A toy robot rolls on powered shoes, each in two halves that meet on its middle plane. Design the left half; both feet use it, so 200,000 a year.

Positions are (ahead of the wheel axle, above the floor) in mm; depths are from the middle plane.
- Drive case with motor: up to 11.3 deep, from 10 behind to 49 ahead and from 1.4 to 29.9 high. It hangs by a plate 1.6 deep with holes of 4.8 at (41, 7.8) and 3.0 at (23.2, 7.8).
- Wheels: 22 across, axle 11 high, outer face 13.3 deep.
- Toe roller: 11 across, 7 deep, at (57.5, 5.5), on a fixed 2 mm pin that ends 11.5 deep.
- Leg: a 5.3 socket at (33, 36), its face 15.3 deep.
- Link: an eye with a 4.9 bore, 2.3 deep, at (8, 33). Link, which swings by up to 10°, and two leads enter from above.
- Other half: 2.3 x 10 tapping screws come through it at (57, 17.5), (41, 7.8) and (8, 33) and reach 8, 6.3 and 6.3 deep; a step 1.1 deep in its seam takes a lip.
- If the robot rears, the heel must catch it within 6°.
- Loads: 12 N from the floor, 10 N along it.

One moulding can carry the drive and the pivots of leg, link and roller, which keeps the axes true to each other. It is injection moulded in black ABS with 2 mm walls.

Posts on the middle plane fit the drive plate's two holes, so the case is located without screws of its own. A 4.5 mm journal carries the link's eye, with a shoulder 0.15 mm beside it. The roller's pin sits in a blind 2.1 mm hole. Outside, a 5 mm trunnion stands out to 18.6 mm for the leg's socket; it is cored so that its root does not sink.

The sole is 1.8 mm thick and 2 mm off the floor, with windows for wheels, case and roller. A stud under the heel, 1.2 mm up and 13.3 mm behind the axle, touches at about 5°. Another protects the toe.

A slot in the top admits the link and the leads. Three bosses take screws from the other half, and a lip lines up the seam. The raised welt and toe cap are for looks.

The part in FreeCAD (millimetres):

```python
"""Shoe left half.

Drawn with x ahead, y up from the floor and z outward from the middle plane; x = 0 lies 21 mm ahead of the wheel axle.
The last step mirrors it, so the finished solid's toe points to -x.
"""

import math
import FreeCAD as App
import Part
from FreeCAD import Vector


def pad(x, y, wide, high, r=0):
    return [(x + i * wide / 2, y + j * high / 2, r) for i, j in ((1, -1), (1, 1), (-1, 1), (-1, -1))]


WALL = 2.0
DRAFT, RIB_DRAFT = 1.0, 0.6
LEAN = math.tan(math.radians(2))  # of a sculpted wall at the parting
SINK, UNDER, FAR = 1.0, -0.5, 40  # a form is widest SINK under the parting; a room starts at UNDER; no shell is as deep as FAR
LIP_OUT, LIP_IN, LIP_HIGH = 1.25, 1.95, 1.0  # seam lip, measured in from the skin
RELIEF = 0.7  # height of raised panels
PILOT_D = 1.8
LEAD_IN = 0.3
BOSS_D, PILOT_DEEP = 4.6, 14
HIP = (12, 82)  # the leg's upper pivot: ahead of x = 0, height
LINK_TOP = (-13, 79)
LEG_LONG = 46
ANKLE = (HIP[0], HIP[1] - LEG_LONG)
LINK_FOOT = (LINK_TOP[0], LINK_TOP[1] - LEG_LONG)
PIN_D = 2.0
LINK_HALF = 2.3
TRUNNION_D, TRUNNION_SEAT, TRUNNION_END = 5.0, 15, 18.6
SHOE_WAIST = 9  # height of the shoe's widest line
SHOE = [-36.8, *((x, 2 * SHOE_WAIST - top, top, half, 2.8) for x, top, half in
                 [(-34, 22.5, 15), (-30, 26, 18.6), (-24, 28, 20.6), (-12, 30, 21.8), (10, 32, 22.3), (28, 29.8, 22), (36.5, 25.8, 20), (43, 20.3, 15)]), 48]
INSTEP = [-19.8, (-17.3, 23, 35.5, 7.5, 2.4), (-12.5, 20.5, 39, 11.5, 2.4), (0, 19, 42.5, 14.5, 2.5), (12, 19, 43.5, 14.8, 2.5), (20, 19, 40.5, 14, 2.5), (25, 20, 36, 11.5, 2.5), 28.5]
SOLE_Z, SOLE_THICK, WELT_TOP, TOE_CAP = 2.0, 1.8, 6.5, (33, 12)
WELT = [(-50, -5, 0), (60, -5, 0), (60, TOE_CAP[1], 0), (*TOE_CAP, 2), (TOE_CAP[0], WELT_TOP, 0), (-50, WELT_TOP, 0)]
VAMP_RIB = (22, 15, 18, 2, 0.9)
SKIDS = [(-34.3, 1.2, 4.4, 7), (44.6, 1, 3.4, 4)]
SHOE_SCREW, CASE_PEG, TOE_SCREW = (20, 7.8), (2.2, 7.8), (36, 17.5)
JOURNAL_D = 4.6
ROLLER_X, ROLLER_D, ROLLER_HALF = 36.5, 11, 7
MODULE = 0.7
SHIFT = 0.25
PINION_TEETH = 10
AXLE_TEETH = 21
TYRE_D = 22
WHEEL_WIDE = 5
WHEEL_IN = 8.3
AXLE = (-21, TYRE_D / 2)
STEP = (AXLE[0] + MODULE * ((PINION_TEETH + AXLE_TEETH) / 2 + SHIFT), AXLE[1])
CASE_ROOM = 6.3
CASE_WALL = 1.2
KEEL = 1.6
ROLLER_PIN_LONG = 23


def running(steps):
    """The running total of the steps, from 0."""
    run = [0]
    for step in steps:
        run.append(run[-1] + step)
    return run


def reached(run, s):
    """How many entries of a rising list lie at or before s."""
    return sum(r <= s for r in run)


def spline(points, start, end):
    """The cubic spline through the points at parameters 0, 1, 2 and so on, with these derivatives at its ends."""
    first, last = points[0] + start / 3, points[-1] - end / 3
    inner = [p * 6 for p in points[1:-1]]
    inner[0] = inner[0] - first * 1.5
    inner[-1] = inner[-1] - last * 1.5
    diagonal = [3.5] + [4.0] * (len(inner) - 2) + [3.5]
    for k in range(1, len(inner)):
        inner[k] = inner[k] - inner[k - 1] * (1 / diagonal[k - 1])
        diagonal[k] -= 1 / diagonal[k - 1]
    inner[-1] = inner[-1] * (1 / diagonal[-1])
    for k in range(len(inner) - 2, -1, -1):
        inner[k] = (inner[k] - inner[k + 1]) * (1 / diagonal[k])
    curve = Part.BSplineCurve()
    curve.buildFromPolesMultsKnots([points[0], first, *inner, last, points[-1]], [4] + [1] * len(inner) + [4],
                                   [float(k) for k in range(len(points))], False, 3)
    return curve.toShape()


def section(x, a, b, depth, n):
    """Half a superellipse across a row: a to b wide, leaning in for draft from just under the parting."""
    mid, half, high = (a + b) / 2, (b - a) / 2, depth + SINK
    lean = min(LEAN * high, 0.3 * half)
    turns = [k * math.pi / 200 for k in range(201)]
    rise = [math.sin(t) ** (2 / n) if 0 < k < 200 else 0 for k, t in enumerate(turns)]
    fine = [(mid + (half - lean * r) * math.copysign(abs(math.cos(t)) ** (2 / n), math.cos(t)), high * r - SINK) for t, r in zip(turns, rise)]
    run = running(math.dist(p, q) for p, q in zip(fine, fine[1:]))
    points = [Vector(x, *fine[0])]
    for k in range(1, 14):
        s = run[-1] * k / 14
        i = reached(run, s) - 1
        t = (s - run[i]) / (run[i + 1] - run[i])
        points.append(Vector(x, *[p + (q - p) * t for p, q in zip(fine[i], fine[i + 1])]))
    points.append(Vector(x, *fine[-1]))
    start, end = [Vector(0, -lean, way * high).normalize() * (run[-1] / 14) for way in (1, -1)]
    return Part.Wire([spline(points, start, end), Part.LineSegment(points[-1], points[0]).toShape()])


def even(rows, count):
    """Rows at even steps, on curves that pass through the given ones and never overshoot them."""
    steps = [math.hypot(b[0] - a[0], max(abs(v - u) for u, v in zip(a[1:4], b[1:4]))) for a, b in zip(rows, rows[1:])]
    rates = [[(v - u) / h for u, v in zip(a, b)] for a, b, h in zip(rows, rows[1:], steps)]
    slopes = [rates[0], *([2 * p * q / (p + q) if p * q > 0 else 0 for p, q in zip(a, b)] for a, b in zip(rates, rates[1:])), rates[-1]]
    run, out = running(steps), []
    for i in range(count):
        s = i * run[-1] / (count - 1)
        k = min(reached(run, s), len(steps)) - 1
        t, h = (s - run[k]) / steps[k], steps[k]
        out.append([(1 + 2 * t) * (1 - t) ** 2 * a + t * (1 - t) ** 2 * h * p + t * t * (3 - 2 * t) * b + t * t * (t - 1) * h * q
                    for a, b, p, q in zip(rows[k], rows[k + 1], slopes[k], slopes[k + 1])])
    return out


def laid(rows, wall):
    """The rows (x, a, b, depth, n) of a form, moved in by wall. A bare number at either end is the tip of a rounded end."""
    def tip(x, row):
        mid, half = (row[1] + row[2]) / 2, (row[2] - row[1]) / 2
        return [(x + (row[0] - x) * f ** 2.2, mid - f * half, mid + f * half, f * (row[3] + SINK) - SINK, row[4]) for f in (0.15, 0.3, 0.5, 0.75)]
    shut = [not isinstance(r, tuple) for r in (rows[0], rows[-1])]
    given = [r for r in rows if isinstance(r, tuple)]
    given = (tip(rows[0], given[0]) if shut[0] else []) + given + (tip(rows[-1], given[-1])[::-1] if shut[1] else [])
    if not wall:
        return given
    fine, way, out = even(given, 600), math.copysign(1, wall), []
    first, last = fine[0][0] + wall * shut[0], fine[-1][0] - wall * shut[1]
    for k in range(41):
        x = first + (last - first) * (0.001 + 0.998 * (1 - math.cos(math.pi * k / 40)) / 2)
        near = [(r, math.sqrt(wall ** 2 - (r[0] - x) ** 2)) for r in fine if abs(r[0] - x) < abs(wall)]
        a, b, depth = (side * way * min(side * way * r[i] - d for r, d in near) for i, side in ((1, -1), (2, 1), (3, 1)))
        if b - a > 1 and depth + SINK > 0.5:
            out.append((x, a, b, depth, near[len(near) // 2][0][4]))
    return out


def form(rows, wall=0, count=26):
    """The smooth half body through the rows. With a wall, the room inside it; with a negative one, the level of a raised panel."""
    whole = Part.makeLoft([section(*r) for r in even(laid(rows, wall), count)], True, False, False, 8)
    return whole.common(Part.makeBox(200, 200, 100, Vector(-100, -100, UNDER if wall > 0 else 0)))


def outline(corners, grow, z):
    """A closed outline through corners (x, y, radius), moved outward by grow."""
    points = [Vector(c[0], c[1], z) for c in corners]
    hand = math.copysign(1, sum(p.x * q.y - q.x * p.y for p, q in zip(points, points[1:] + points[:1])))
    bends = []
    for k, p in enumerate(points):
        a, b = (p - points[k - 1]).normalize(), (points[(k + 1) % len(points)] - p).normalize()
        turn = math.atan2(a.cross(b).z, a.dot(b))
        out = Vector(a.y + b.y, -a.x - b.x, 0).normalize() * hand
        p, convex = p + out * (grow / math.cos(turn / 2)), math.copysign(1, turn * hand)
        r = max(corners[k][2] + grow * convex, 0.1) if corners[k][2] else 0
        leg = r * abs(math.tan(turn / 2))
        bends.append((p - a * leg, p - out * (convex * r * (1 / math.cos(turn / 2) - 1)), p + b * leg, r))
    edges = []
    for (start, middle, end, r), after in zip(bends, bends[1:] + bends[:1]):
        if r:
            edges.append(Part.Arc(start, middle, end).toShape())
        edges.append(Part.LineSegment(end, after[0]).toShape())
    return Part.Wire(edges)


def prism(corners, z0, z1=FAR, draft=DRAFT, grow=0):
    """The outline at z0, drawn to z1. It narrows on its way by the draft, or widens if that is negative."""
    return Part.makeLoft([outline(corners, grow, z0), outline(corners, grow - abs(z1 - z0) * math.tan(math.radians(draft)), z1)], True, True)


def turned(profile, x, y):
    """A solid of revolution from points (radius, height)."""
    face = Part.Face(Part.makePolygon([Vector(r, 0, z) for r, z in [*profile, profile[0]]]))
    return face.revolve(Vector(0, 0, 0), Vector(0, 0, 1), 360).translated(Vector(x, y, 0))


def peg(x, y, d, z0, z1=FAR, draft=DRAFT):
    """A round of diameter d at z0, drafted toward z1 like a prism."""
    return turned([(0, z0), (d / 2, z0), (d / 2 - abs(z1 - z0) * math.tan(math.radians(draft)), z1), (0, z1)], x, y)


def rib(x, y, wide, high, z0=0):
    return prism(pad(x, y, wide, high), z0, FAR, -RIB_DRAFT)


def pilot(bore, z0, deep):
    """(radius, height) of a cored hole from its mouth to its end: it has its size a little way in."""
    slope = math.tan(math.radians(RIB_DRAFT))
    return [(bore / 2 + LEAD_IN, z0), (bore / 2 + 3 * slope, z0 + LEAD_IN), (bore / 2 + (3 + LEAD_IN - deep) * slope, z0 + deep), (0, z0 + deep)]


def boss(x, y, z0=0, d=BOSS_D, bore=PILOT_D, deep=PILOT_DEEP):
    """A boss with its pilot hole and lead-in; the hole ends on the wall if that comes first."""
    root = d / 2 + (FAR - z0) * math.tan(math.radians(RIB_DRAFT))
    return turned([*pilot(bore, z0, deep)[::-1], (d / 2, z0), (root, FAR), (0, FAR)], x, y)


def rim(solids):
    """What the solids cover on the parting plane, as deep as the lip."""
    slabs = []
    for s in solids:
        flats = [f for f in s.Faces if isinstance(f.Surface, Part.Plane)]
        face = min(flats, key=lambda f: f.CenterOfMass.z)
        slabs.append(face.translated(Vector(0, 0, -face.CenterOfMass.z)).extrude(Vector(0, 0, -LIP_HIGH)))
    return slabs[0].multiFuse(slabs[1:]).removeSplitter()


def tongue(forms, gaps):
    """The lip that stands out of one half's seam; forms(wall) gives the shell's bodies."""
    band = rim(forms(LIP_OUT)).cut(rim(forms(LIP_IN)))
    for g in gaps:
        band = band.cut(Part.Face(outline(g, 0, 0)).extrude(Vector(0, 0, -LIP_HIGH)))
    return [s for s in band.Solids if s.Volume > 2 * LIP_HIGH]


def shell(outside, inside, lips):
    return outside.cut(inside).multiFuse(lips).removeSplitter()


def shoe_forms(wall):
    return [form(SHOE, wall, count=32), form(INSTEP, wall)]


SHOE_GAPS = [pad(5, -5, 110, 2 * (SOLE_Z + SOLE_THICK + 6)), pad(-8, 42, 36, 26)]


def above_sole(z):
    return prism(pad(5, z + 30, 110, 60), -1, FAR, RIB_DRAFT)


def shoe_outside():
    r = TRUNNION_D / 2
    body, instep = shoe_forms(0)
    raised = form(SHOE, -RELIEF, count=32)
    skin = body.multiFuse([raised.common(panel) for panel in (prism(WELT, -1), prism(pad(*VAMP_RIB), 15, 25))]).removeSplitter()
    skin = skin.common(above_sole(SOLE_Z))
    skin = skin.multiFuse([peg(x, high + d / 2, d, 0, half) for x, high, d, half in SKIDS]).removeSplitter()
    skin = skin.fuse(instep).removeSplitter()
    trunnion = turned([(0, 9), (r + 1.6, 9), (r + 1.4, TRUNNION_SEAT), (r + 0.05, TRUNNION_SEAT), (r, TRUNNION_END - 0.4), (r - 0.4, TRUNNION_END), (0, TRUNNION_END)], *ANKLE)
    return skin.fuse(trunnion).removeSplitter()


def shoe_inside():
    floor = SOLE_Z + SOLE_THICK
    body, instep = shoe_forms(WALL)
    room = body.common(above_sole(floor)).fuse(instep).removeSplitter()
    for core in (
        peg(*ANKLE, 2.6, 5, TRUNNION_END - 1.5),  # cores the trunnion
        prism(pad(-7, 39.5, 28, 19, 1), UNDER, LINK_HALF + 0.6),  # slot for the link and the leads
        prism(pad(AXLE[0] + 0.9, 2, 21.2, 8), UNDER, WHEEL_IN + WHEEL_WIDE + 0.7),  # wheel window
        prism(pad(STEP[0], 2, 15, 8), UNDER, CASE_ROOM + CASE_WALL + 0.5),  # and the gear case's
        prism(pad(ROLLER_X, 2, ROLLER_D + 1.4, 8), UNDER, ROLLER_HALF + 0.5),  # roller window
    ):
        room = room.fuse(core).removeSplitter()
    room = room.cut(boss(ROLLER_X, ROLLER_D / 2, ROLLER_HALF + 0.25, 5, PIN_D + 0.1, ROLLER_PIN_LONG / 2 - ROLLER_HALF + 0.2))
    room = room.cut(boss(*TOE_SCREW))
    for (x, y), shoulder in ((LINK_FOOT, LINK_HALF + 0.15), (SHOE_SCREW, KEEL + 0.05)):  # journals for the link and the gear case
        room = room.cut(boss(x, y, shoulder, JOURNAL_D + 1.6))
        room = room.cut(boss(x, y, 0, JOURNAL_D - 0.1, deep=20).common(peg(x, y, 9, 0, 3)))
    room = room.cut(peg(*CASE_PEG, 4.2, KEEL + 0.05, FAR, -RIB_DRAFT))
    room = room.cut(peg(*CASE_PEG, 2.75, 0.1, 3, -RIB_DRAFT))
    for (x, _), w in ((SHOE_SCREW, 3.4), (CASE_PEG, 1.2)):
        room = room.cut(rib(x, floor + 0.5, w, 3, KEEL + 0.5))
    return room.removeSplitter()


def shoe_lip():
    return tongue(shoe_forms, SHOE_GAPS)


part = shell(shoe_outside(), shoe_inside(), shoe_lip())

result = part.mirror(Vector(0, 0, 0), Vector(1, 0, 0))
Part.show(result)
```
